- The last intermediate gear before a servo's output, and the most heavily loaded: 1.2 N m delivered at stall, in both directions.
- Datum: its underside, on the axis of a hardened 2.01 mm pin.
- It rests on another gear's hub 0.1 mm below; a brass face lies at z = 7.0.
- Driven by a 12-tooth pinion, module 0.3, profile shift 0.35, at 8.9 mm, z = 4.2 to 6.9. Reduction about 3.9. Below z = 4.2 that gear is a drum 9.8 mm across.
- Drives a 36-tooth wheel, module 0.45, shift 0.01, at 10.75 mm, z = 0 to 4.2. Reduction about 3.3.
- The driven wheel's shaft, 6.5 mm across, continues upward.
- Play here shows at the output. Bores from 2 mm can be reamed.
- Greased; 20,000 a year.

The mates put the 47-tooth wheel on top and the 11-tooth pinion beneath it. Such a pinion cannot be hobbed right up to a wheel, so the whole gear is metal injection moulded in 16MnCr5 and case-hardened.

At stall the pinion's teeth carry 1.2 N m / 2.52 mm = 476 N. They run the full 6.9 mm height, into the wheel, which backs their upper end. The bore leaves 1.1 mm of steel under the roots, about 1.2 tooth depths.

The wheel is 2.3 mm thick and 14.5 mm across. Its underside at 4.6 mm clears both the driven wheel and the drum by 0.4 mm, and its rim passes the output shaft with 0.2 mm.

Since play counts here, the bore is reamed to 2.02 mm before hardening, 0.01 over the pin, and the teeth have only 0.025 mm of backlash in each mesh.

The model, in build123d:

```python
"""Third gear."""

import math
from build123d import *

stage_centres = 8.9
pressure_angle, backlash = 20.0, 0.025
addendum, dedendum, root_fillet = 0.9, 1.2, 0.38  # in modules; cut short, the hardened tips keep a land of 0.4 module


def involute(angle):
    return math.tan(angle) - angle


def wheel_for(pinion, teeth, centres):
    """The wheel that meshes with this pinion at the given centre distance."""
    module, count, shift = pinion
    angle = math.radians(pressure_angle)
    working = math.acos(module * (count + teeth) / 2 * math.cos(angle) / centres)
    return module, teeth, (involute(working) - involute(angle)) * (count + teeth) / (2 * math.tan(angle)) - shift


pinion_2 = (0.3, 12, 0.35)
pinion_3 = (0.45, 11, 0.4)
wheel_3 = wheel_for(pinion_2, 47, stage_centres)
end_play = 0.1  # at each face of a compound gear, and along the output shaft
gear_1_z = 26.4
gear_1_h = 2.5
gear_3_z, gear_top, wheel_3_t = gear_1_z + gear_1_h + end_play, 35.9, 2.3
centre_bore = 2.02
BASE = (Align.CENTER, Align.CENTER, Align.MIN)


def level(z, origin=0.0):
    return Plane.XY.offset(z - origin)


def polar(radius, angle):
    return radius * math.cos(angle), radius * math.sin(angle)


def tip_radius(gear):
    module, teeth, shift = gear
    return module * (teeth / 2 + shift + addendum)


def spur_outline(gear, thin=backlash / 2):
    """Involute teeth with filleted roots, the first one on +x; thin is this gear's share of the backlash."""
    module, teeth, shift = gear
    angle, tip, rho = math.radians(pressure_angle), tip_radius(gear), root_fillet * module
    base, root = module * teeth / 2 * math.cos(angle), tip - (addendum + dedendum) * module

    def half(radius):
        return (math.pi / 2 + 2 * shift * math.tan(angle) - thin / module) / teeth + involute(angle) - involute(math.acos(base / radius))

    # the fillet's centre lies at the angle foot; where it meets the flank below the base circle, the flank is radial
    reach = math.sqrt((root + rho) ** 2 - rho ** 2)
    if reach > base:
        start, foot = math.hypot(base, math.sqrt((root + rho) ** 2 - base ** 2) - rho), half(root + rho) + rho / base
    else:
        start, foot = reach, half(base) + math.asin(rho / (root + rho))
    flank = max(start, base)
    edges, pitch = [], 2 * math.pi / teeth
    for here in (k * pitch for k in range(teeth)):
        for side in (-1, 1):
            edges.append(Edge.make_three_point_arc(*[polar(r, here + side * half(r)) for r in (flank, flank + 0.4 * (tip - flank), tip)]))
            if start < flank:
                edges.append(Edge.make_line(polar(start, here + side * half(flank)), polar(flank, here + side * half(flank))))
            edges.append(Edge.make_tangent_arc(polar(root, here + side * foot), polar(1, here + side * (foot - math.pi / 2)), polar(start, here + side * half(flank))))
        edges.append(Edge.make_three_point_arc(*[polar(tip, here + side * half(tip)) for side in (-1, 0, 1)]))
        edges.append(Edge.make_three_point_arc(*[polar(root, here + turn) for turn in (foot, pitch / 2, pitch - foot)]))
    outline = Face(Wire(edges))
    return outline if outline.normal_at().Z > 0 else -outline


height = gear_top - gear_3_z
with BuildPart() as gear:
    extrude(spur_outline(pinion_3), height)
    extrude(level(height) * spur_outline(wheel_3), -wheel_3_t)
    Cylinder(centre_bore / 2, height, align=BASE, mode=Mode.SUBTRACT)

result = gear.part
```
